- Purpose: shield a pressure sensor on a drone's flight board from gusts, while letting slow changes of pressure through.
- Datum: the sensor's centre on the board's top face.
- The sensor is 1 mm high. A field of 4 × 5 mm round the centre must stay untouched, and so must the port on the sensor's top.
- The board's edge lies 5.5 mm to one side, along the 4 mm direction. A connector starts 5.9 mm away along the 5 mm direction.
- A flat cover is stuck on top afterwards. It needs an unbroken band to hold to, and at least 0.5 mm of air above the sensor.
- No load but the cover's weight; vibration from the rotors.
- 200,000 pieces a year, placed by hand.

Air has to reach the sensor slowly and from all sides, so the wall itself should breathe. Open-cell foam does that without any hole that a gust could blow into. It comes as self-adhesive sheet, and one die stroke cuts the outline and the window.

The window is 5 × 6 mm, which gives a frame set down by hand 0.5 mm of play all round the field. A window of 4 × 5 mm would leave it none, and its rounded corners would reach 0.2 mm into the field. Round the window I leave 2.5 mm of foam on every side, which gives the cover an unbroken band to stick to. That makes the frame 10 × 11 mm, which stays 0.5 mm inside the board's edge and 0.4 mm short of the connector. At 2 mm thick it holds the cover 1 mm above the sensor. The outer corners are rounded to 1 mm and those of the window to 0.5 mm.

The part in FreeCAD (millimetres):

```python
"""Barometer foam. An open-cell frame round the sensor, which breathes through its walls. Nothing touches the sensor's port."""

import FreeCAD as App
import Part
from FreeCAD import Vector

BAROMETER_WINDOW = (5, 6)  # the sensor's field of 4 x 5, with 0.5 of play all round


def pad(length, width, thickness, r):
    box = Part.makeBox(length, width, thickness, Vector(-length / 2, -width / 2, 0))
    corners = [e for e in box.Edges if abs(e.CenterOfMass.z - thickness / 2) < 1e-6]
    return box.makeFillet(r, corners)


length, width, thickness = 10, 11, 2
window = BAROMETER_WINDOW

result = pad(length, width, thickness, 1).cut(pad(window[0], window[1], thickness, 0.5))
Part.show(result)
```
